A short circuit in any pole of a breaker must pull in a hinged steel flap at 1,600 A ± 20 %, using only the field of the single conductor that passes there; 600,000 of the yokes that gather this field are needed a year. Depths count from the mounting plate: the conductor is 10 mm wide, runs vertically and fills depths 20.0 to 24.5 mm, and the 15.5 mm wide flap in front of it closes to a plane at depth 26.3 mm, from a rest position about 2.0 mm further forward at the yoke's mid-height. A moulded pocket 15.9 mm wide and 8.3 mm high, from depth 16.8 to 26.3 mm, holds the yoke beside a conductor that runs at about 130 °C.

One conductor makes only one turn, so the field needs an iron path broken only where the flap moves. The yoke is a U round the back and sides of the conductor, stamped and bent from 2.5 mm DC01, a soft steel that magnetises easily.

Its legs stand 10.5 mm apart, which leaves 0.25 mm on each side of the conductor. Their ends reach depth 26.2 mm, 1.7 mm in front of the copper, so the closed flap lies almost against the steel and 1.8 mm clear of the conductor. The inside bend radius is 1.25 mm; at 2.5 mm the bends would run into the conductor's rear corners.

The yoke is 8 mm high, so each pole face has 2.5 × 8 = 20 mm². With the flap at rest, the peak field at 1,920 A is about 4π × 10⁻⁷ × 1,920 × 1.41/0.0042 = 0.8 T, leakage aside. The steel carries more: round gaps of 2.1 mm the field spreads to about (2.5 + 2.1) × (8 + 2.1) = 46 mm², which puts some 0.8 × 46/20 = 1.8 T in the legs. DC01 starts to saturate at about 1.5 T, so at the crests of the current the yoke pulls less than its gaps alone would allow, and the flap may need more current than estimated. Pickup is estimated at 1,700 A and has to be tested.

CAD program (CadQuery, mm):

```python
"""Magnet yoke."""

import cadquery as cq

MAGNET_T = 2.5
MAGNET_R = 1.25
MAGNET_WIDE = 8
MAGNET_HALF = 7.75
MAGNET_SPAN = (16.9, 26.2)


def block(half, bottom, r):
    """A block up to the top of the magnet, with its two lower corners rounded."""
    return (
        cq.Workplane("XY", origin=(0, 0, bottom))
        .box(2 * half, MAGNET_WIDE, MAGNET_SPAN[1] - bottom, centered=(True, True, False))
        .edges("|Y")
        .edges("<Z")
        .fillet(r)
    )


result = block(MAGNET_HALF, MAGNET_SPAN[0], MAGNET_R + MAGNET_T).cut(
    block(MAGNET_HALF - MAGNET_T, MAGNET_SPAN[0] + MAGNET_T, MAGNET_R)
)
```
